Core of a small rubber roller in a robot's driving wheel.
- Rubber is bonded round it: a barrel 55 long, 24 in diameter at the middle and 16.4 at the ends. The rubber should stay at least 3 thick everywhere.
- A flanged plain bush is pressed into each end: outside 5.5, reaching 5.25 in, flange 9.5 resting on the end face. The two bores must lie in line, because one straight 3.97 pin runs through both.
- Load: up to 670 N across the roller when the robot is set down hard, anywhere along its length.
- At top speed the roller turns at about 5,900 rpm on its middle and faster on its ends, in clay dust.
- 64,000 a year.

At 64,000 a year the part should be little more than a cut length of tube. Drawn 6061-T6 tube of 9 x 2 is parted to 55, chamfered 0.3, and in one chucking opened from 5 to 5.3 with a core drill and reamed right through to 5.49. The drill goes first because 0.49 is too much for a reamer of this size to take and still hold the press; it should be left about 0.2. One reamer pass puts both bush seats on one line, with 0.01 of press, and leaves no step to turn.

The outside diameter is a bargain between metal and rubber. With 670 N at mid-length the bending moment is 670 × 55/4 = 9,200 N mm. The reamed tube has a section modulus of 62 mm³, so it sees 149 MPa against a yield of about 276. An 8 mm tube would see about 236, with little in hand. At 9 mm the rubber is still 3.7 thick at the ends and 7.5 in the middle.

CAD program (CadQuery, mm):

```python
"""Roller core. A tube that is reamed through, so that the bushes in its ends lie in line."""

import cadquery as cq

ROLLER_L = 55
ROLLER_CORE = (9, 2)  # tube and wall, before reaming
ROLLER_BUSH = (4, 5.5, 6)
BEARING_PRESS = 0.01


def turned(profile):
    """A solid of revolution about z from corners (radius, z)."""
    return cq.Workplane("XZ").polyline(profile).close().revolve(360, (0, 0, 0), (0, 1, 0))


outside, seat, half = ROLLER_CORE[0] / 2, (ROLLER_BUSH[1] - BEARING_PRESS) / 2, ROLLER_L / 2
end = [(seat, half - 0.3), (seat + 0.3, half), (outside, half)]

result = turned(end + [(r, -z) for r, z in reversed(end)])
```
